This part closes a lid latch from below and carries its springs. The latch is laid loose into an upturned deck, and your part goes on last, against the springs.

Datum: x forward from the robot's mid-length, z up from the ends of two deck bosses at (146, ±54), 7.2 mm across with 2.9 mm pilots. Two lifters at (143, ±38) have their lower faces at z = 12.5 and must stop at 7.5. Under each stands a spring, 9 mm across, which pushes with up to 10 N and is 7.2 mm longer when free. A button slider, y ±19.2 and x 136.5 to 161, runs 0.1 above z = 0 and moves 3.2 mm rearward; its cap reaches x = 174, y ±24. Its own 6 mm spring lies along x at z = 4.5, from x = 150.2 to 161. Pool water, 30,000 yearly.

Fitting it blind against two springs is the awkward part. So each boss gets a socket 9 mm high with a flared mouth. It finds the boss 1.8 mm before the springs, 7.2 mm too long, begin to push.

The plate is moulded in ABS, 2.5 mm thick, with a tongue forward under the button's cap. Cups with a 9.6 mm bore hold the lifters' springs. They are 7.5 mm high, so their rims are also the lifters' stops. Two guides at y = 19.45 leave the slider 0.25 mm of play a side, and a low bed carries its spring.

Each 10 N acts 16 mm inboard of a screw and bends the plate by 160 N mm. Two ribs underneath, 1.8 mm thick and 6 deep, have 22 mm³ on their own, so they see about 7 MPa.

The part in CadQuery (millimetres):

```python
"""Latch plate. It shuts the latch, whose pieces are laid into the upturned deck; two flared sockets find the deck's bosses before the springs, whose ends are by then in their cups, begin to push."""

import math
import cadquery as cq

WALL = 2.5
DRAFT = 0.6  # degrees, on ribs, bosses and bores
THIN_COVE = 1
LATCH_Z, LATCH_SCREW, SPRING_Z, SPRING_X = 124.5, (146, 54), 129, 150.2
LIFTER_X = 143
LIFTER_Y = 38
LIFTER_Z = 137
LIFTER_TRAVEL = 5


def tan(degrees):
    return math.tan(math.radians(degrees))


def pegs(u, v, d, start, end, draft=DRAFT):
    """A round boss or hole on either side, d across at start; it narrows by the draft toward end."""
    length = end - start
    cone = cq.Solid.makeCone(d / 2, d / 2 - length * tan(draft), length, cq.Vector(u, v, start))
    return cq.Workplane(obj=cone).mirror("XZ", union=True)


plate = (
    cq.Workplane("XY")
    .polyline([(132, -61), (153, -61), (153, -28), (168, -22), (168, 22), (153, 28), (153, 61), (132, 61)])
    .close()
    .extrude(-WALL)
    .edges("|Z")
    .filter(lambda e: abs(abs(e.Center().y) - 28) > 1)
    .fillet(3)
)

# guides for the slider, a bed for its spring, a cup for each lifter's spring, and the sockets
guides = (
    cq.Workplane("XY", origin=(0, 0, -1))
    .pushPoints([(143, -20.325), (143, 20.325)])
    .rect(18, 1.75)
    .extrude(8, taper=DRAFT)
)
# two ribs carry the springs' load to the screws
ribs = (
    cq.Workplane("XY", origin=(0, 0, -1))
    .pushPoints([(134.2, 0), (140.4, 0)])
    .rect(1.8, 116)
    .extrude(-(WALL + 5), taper=DRAFT)
)
plate = (
    plate.union(guides)
    .union(pegs(LIFTER_X, LIFTER_Y, 14, -1, LIFTER_Z - LIFTER_TRAVEL - LATCH_Z))
    .union(pegs(*LATCH_SCREW, 11.4, -1, 9))
    .union(ribs)
)

# the slider's way keeps its corners
left_feet = cq.selectors.BoxSelector((133, 21, -0.1), (152.9, 60.9, 0.1), boundingbox=True)
right_feet = cq.selectors.BoxSelector((133, -60.9, -0.1), (152.9, -21, 0.1), boundingbox=True)
rib_feet = cq.selectors.BoxSelector((133, -59, -WALL - 0.1), (142, 59, -WALL + 0.1), boundingbox=True)
plate = plate.edges(left_feet + right_feet + rib_feet).fillet(THIN_COVE)

bed = cq.Workplane("XY", origin=(SPRING_X + 0.5, 0, -1)).box(
    156 - SPRING_X - 0.5, 5.6, SPRING_Z - LATCH_Z - 3.1 + 1, centered=(False, True, False)
)
screw_holes = (
    cq.Workplane("XY")
    .pushPoints([LATCH_SCREW, (LATCH_SCREW[0], -LATCH_SCREW[1])])
    .circle(3.8 / 2)
    .extrude(3, both=True)
)
result = (
    plate.union(bed)
    .cut(pegs(LIFTER_X, LIFTER_Y, 9.6, 0, 12, -DRAFT))
    .cut(pegs(LIFTER_X, LIFTER_Y, 9.6, 6.5, 8, -40))
    .cut(pegs(*LATCH_SCREW, 7.4, 0, 10, -DRAFT))
    .cut(pegs(*LATCH_SCREW, 7.4, 8, 9.5, -45))
    .cut(screw_holes)
)
```
